A servo motor's rotor turns at up to 4,500 rpm and needs metal at each end that can be drilled away to balance it. The ring sits on a ground shaft seat of 24.03 mm against the end of a magnet core 37 mm across, whose magnets and band reach 44 mm; counted from the core's front end, a 28 mm shaft shoulder lies 3 mm ahead, and the rear seat runs 3 mm past the core's other end. The ring must stay inside the band's diameter, must not short the magnets' field, and must keep its grip at 110 °C; two per motor make 24,000 a year.

Steel against the magnets' ends would short their field, so the ring is brass. It cuts easily and is dense, which suits balancing. It is turned from hollow bar.

The thickness is 3 mm, as the shoulder and the seat allow. The outside is 42 mm, 1 mm inside the band all round, which puts the metal well out from the axis. A flat-bottomed hole 4 mm wide and 2 deep at radius 17 takes away 0.2 g, or about 3.6 g mm. An ordinary drill's point would reach 1.2 mm deeper, through the ring and into the core.

Heat settles the bore. From 20 to 110 °C brass outgrows steel by about 0.02 mm on this diameter. The bore is therefore 23.98 JS7, which gives 0.05 mm of interference cold and about 0.03 hot. Chamfers of 0.4 mm lead it on to the shaft.

The model, in FreeCAD:

```python
"""Balance ring."""

import FreeCAD as App
import Part
from FreeCAD import Vector

LEAD_IN = 0.4
CORE_BORE = 24
RING_D, RING_T, RING_BORE = 42, 3, CORE_BORE - 0.02  # shrunk on, tighter than the core: at 110 C the brass has outgrown the shaft by 0.02


def ring_section(bore, outside, length, edge):
    """The section of a ring on z = 0, with all four edges broken."""
    r_in, r_out = bore / 2, outside / 2
    points = [
        Vector(r_in + edge, 0, 0),
        Vector(r_out - edge, 0, 0),
        Vector(r_out, 0, edge),
        Vector(r_out, 0, length - edge),
        Vector(r_out - edge, 0, length),
        Vector(r_in + edge, 0, length),
        Vector(r_in, 0, length - edge),
        Vector(r_in, 0, edge),
    ]
    return Part.Face(Part.makePolygon(points + points[:1]))


section = ring_section(RING_BORE, RING_D, RING_T, LEAD_IN)
ring = section.revolve(Vector(0, 0, 0), Vector(0, 0, 1), 360)

result = ring
Part.show(result)
```
